We need 3,000 adjustable rods a year, one per switch, to link a front-wall lever to the yoke that drives a disconnector's shaft.

**Lever end.** A 7.94 mm pin runs between two plates 4.4 mm apart. It circles the lever's pivot at 24 mm radius through 160°, and the rod must cross the pivot axis between the plates. They reach up to 38.4 mm from the pin's centre. A fixed guard curves round the pivot at 35 mm inside radius. Behind the pivot the rod passes a slot 68 x 10.2 mm, long in the plane of swing.

**Yoke end.** The yoke ends in a cross strip 3 mm thick with an 11 mm hole. Behind it is a window 32 mm wide, clear to 65 mm from the strip's mid-plane. The fitter must be able to set the pin's centre anywhere from 84 to 134 mm in front of that mid-plane, and lock it.

Load is 670 N, push or pull, indoors.

One end must be thin enough to run between the plates, and the other must adjust by 50 mm. A single 9.525 mm bar of S235 does both, being soft enough to flatten cold.

- **Flat:** 3.81 mm thick, so it has 0.3 mm each side between the plates. It starts 46.5 mm behind the eye's centre, which keeps the thick shank clear of them.
- **Eye:** flattening spreads the bar to about 18.7 mm. Left square, with its end 8.5 mm beyond the pin's centre, its corners would stand 12.6 mm from that centre and reach 24 + 12.6 = 36.6 mm, into the guard. The flat is therefore milled to 15 mm with a round end, which reaches 31.5 mm.
- **Strength:** beside the 8.1 mm hole, 670/(2 x 3.45 x 3.81) = 25 MPa.
- **Thread:** 3/8-16 UNC, with a 9.1 mm nut on each side of the strip. Nuts, strip, travel and 0.6 mm of projection need 9.1 + 3 + 9.1 + 50 + 0.6 = 71.8 mm, so 72 mm is threaded.

The rod is zinc-plated.

The part in CadQuery (millimetres):

```python
"""Rod, run right out.

Z counts from the pin at the yoke's far end, 206 mm behind the mid-plane of
its cross strip, and rises toward the lever; the eye's centre is at 340.
"""

import cadquery as cq

ROD_NUT = 9.1
ROD_L = 340
YOKE_T = 3
YOKE_L = 206
ROD_HOLE = 8.1
ROD_D = 9.525
ROD_FLAT = 55
ROD_TIP = 7.5
ROD_TRIM = 1
ROD_FROM = YOKE_L - YOKE_T / 2 - ROD_NUT - 0.6

flat = ROD_L + ROD_TIP + ROD_TRIM - ROD_FLAT
shank = cq.Workplane("XY", origin=(0, 0, ROD_FROM)).cylinder(
    flat - 1.2 * ROD_D - ROD_FROM, ROD_D / 2, centered=(True, True, False)
)
shank_end = shank.faces(">Z").wires().val()
hammered = cq.Workplane("XY", origin=(0, 0, flat)).rect(0.4 * ROD_D, 1.96 * ROD_D)
neck = cq.Solid.makeLoft([shank_end, hammered.val()])

# the flat is trimmed round its eye, to pass the guard and the ends of the slot
trim = (
    cq.Workplane("YZ", origin=(0, 0, ROD_FROM))
    .slot2D(2 * (ROD_L - ROD_FROM) + 2 * ROD_TIP, 2 * ROD_TIP, 90)
    .moveTo(0, ROD_L - ROD_FROM)
    .circle(ROD_HOLE / 2)
    .extrude(ROD_D, both=True)
)

result = shank.union(hammered.extrude(ROD_FLAT)).union(cq.Workplane(obj=neck)).intersect(trim)
```
